Air moving along the floor of a balance's chamber disturbs a reading of 0.1 mg. A loose ring round the pan is to shield it.

- Stand on the flat, earthed metal floor of the chamber, concentric with the pan.
- Locate on three pegs of 3 mm diameter, 4 mm high, on a 53 mm radius.
- Never touch the pan, which is 90 mm across with its top 8.5 mm above the floor.
- Let a vessel 80 mm tall pass upright over the ring, with at least 10 mm to spare below glass edges 118.5 mm above the floor.
- Leave in view a bubble level that begins 78 mm from the pan's centre.
- Lift out by hand, without tools, for wiping with water or 70% ethanol.
- Hold no static charge.

We need 3,000 a year.

A plain ring of 304 stainless steel does this: it conducts charge away to the floor and has no corners that hold powder. It is turned from 4 inch pipe, whose 114.3 mm outside diameter is kept, and then polished.

The wall is 2 mm, so the bore is 110.3 mm. It drops over the three pegs with about 0.65 mm of play and leaves some 10 mm of air round the pan. Even pushed against a peg, the ring cannot reach the pan.

The height of 25 mm is a compromise. The ring stands 16.5 mm above the pan's surface to screen it, and leaves 118.5 - 25 = 93.5 mm below the glass, so an 80 mm vessel passes with 13.5 mm to spare. Nothing fastens it; its weight of about 1.4 N keeps it in place.

The part in CadQuery (millimetres):

```python
"""Draft ring."""

import cadquery as cq

RING_D, RING_T, RING_H = 114.3, 2, 25  # 4 inch pipe size

result = (
    cq.Workplane("XY")
    .circle(RING_D / 2)
    .circle(RING_D / 2 - RING_T)
    .extrude(RING_H)
)
```
